- One of four legs under a work support that stands in a water tank.
- Above: a rail of 80 × 80 mm slotted profile, its underside 176 mm over the tank's floor.
- Below: a foot plate 20 mm thick. An M12 screw comes up through its middle and stands 18 mm out of it.
- Corner brackets join leg and rail on two opposite sides. Their M8 screws meet the leg 50 mm below its top, 20 mm off its middle line, and need nuts that can be shifted while aligning.
- Load: 100 kg of work, at worst all on one leg.
- Always under water.
- 1,200 a year.

The load is trivial for any section that fits the rail, so joining decides. I use the same kind of 80 × 80 mm slotted profile as the rail. Its slots lie 20 mm off the middle, exactly where the brackets' screws come, and slot nuts slide in them for alignment. No side holes are needed.

The length is 176 - 20 = 156 mm, sawn square. The profile's 10.2 mm core is already the right size for an M12 thread, so the lower end is simply tapped 22 mm deep for the foot's screw.

With about 2,850 mm² of metal, 100 kg gives 0.34 MPa. 6063 extrudes into such sections and resists water well; anodising protects it further.

CAD program (build123d, mm):

```python
"""Trestle leg. It stands upright on z = 0, its lower end, 20 mm over the tank's floor; TRESTLE_TOP and FLOOR count from the ground under the tank."""

import math
from typing import NamedTuple
from build123d import *

PITCH = {3: 0.5, 4: 0.7, 5: 0.8, 6: 1, 8: 1.25, 10: 1.5, 12: 1.75, 20: 2.5}  # ISO 261
CUT = Mode.SUBTRACT


class Bolts(NamedTuple):
    """A pattern of cap screws on a joint face, which looks toward their heads."""
    points: list
    m: int
    grip: float
    length: float
    plane: Plane = Plane.XY
    fine: float = 0

    def on(self, plane):
        return self._replace(plane=plane)

    @property
    def pitch(self):
        return self.fine or PITCH[self.m]

    @property
    def depth(self):
        return math.ceil(self.length - self.grip + 2 * self.pitch)


SKID_TUBE = (100, 100, 4, 8)
MAT_T = 8
FLOOR_T = 6
FLOOR = 2 * SKID_TUBE[1] + MAT_T + FLOOR_T
PROFILE, SLOT_OFFSET, SLOT, PROFILE_CORE = 80, 20, (8.4, 4, 16, 10), 10.2  # slot: mouth, lip, width, mean depth of its slanted bottom (8 at the sides, 12 in the middle)
TRESTLE_TOP = 470
TRESTLE_FOOT = (116, 116, 20)
TRESTLE_FOOT_BOLT = Bolts([(0, 0)], 12, 7, 25)
LEG_LENGTH = TRESTLE_TOP - PROFILE - FLOOR - TRESTLE_FOOT[2]


def outline(points, plane=Plane.XY):
    """A closed outline; a third number rounds that corner."""
    with BuildSketch(plane) as sketch:
        Polygon(*[p[:2] for p in points], align=None)
        for x, y, radius in (p for p in points if len(p) == 3):
            fillet(sketch.vertices().sort_by_distance((x, y, 0))[0], radius)
    return sketch.sketch


def at(plane, x, y):
    return Plane(plane.from_local_coords((x, y, 0)), plane.x_dir, plane.z_dir)


def rod(plane, diameter, low, high, mode=Mode.ADD, points=((0, 0),)):
    with Locations(*[at(plane.offset((low + high) / 2), *p) for p in points]):
        Cylinder(diameter / 2, abs(high - low), mode=mode)


def profile_section():
    """Outline and side voids of the slotted 80 x 80 profile."""
    half, (mouth, lip, width, depth) = PROFILE / 2, SLOT
    slot = [(0, -mouth / 2), (-lip, -mouth / 2), (-lip, -width / 2), (-depth + 2, -width / 2), (-depth - 2, -mouth / 2)]
    side = [(half, 2 - half), *[(half + x, middle + y) for middle in (-SLOT_OFFSET, SLOT_OFFSET) for x, y in slot + [(x, -y) for x, y in slot[::-1]]], (half, half - 2)]
    void = [(12, -7), (22, -17), (25, -14), (30, -9), (half - 3, -9), (half - 3, 9), (30, 9), (25, 14), (22, 17), (12, 7)]
    quarters = lambda points: [[(x * c - y * s, x * s + y * c) for x, y in points] for c, s in ((1, 0), (0, 1), (-1, 0), (0, -1))]
    return sum(quarters(side), []), quarters(void)


def slotted_profile(length):
    rim, voids = profile_section()
    with BuildPart() as profile:
        extrude(outline(rim), length)
        for void in voids:
            extrude(outline(void), length, mode=CUT)
        rod(Plane.XY, PROFILE_CORE, 0, length, CUT)
    return profile.part


with BuildPart() as leg:
    add(slotted_profile(LEG_LENGTH))
    rod(Plane.XY, TRESTLE_FOOT_BOLT.m, 0, TRESTLE_FOOT_BOLT.depth, CUT)

result = leg.part
```
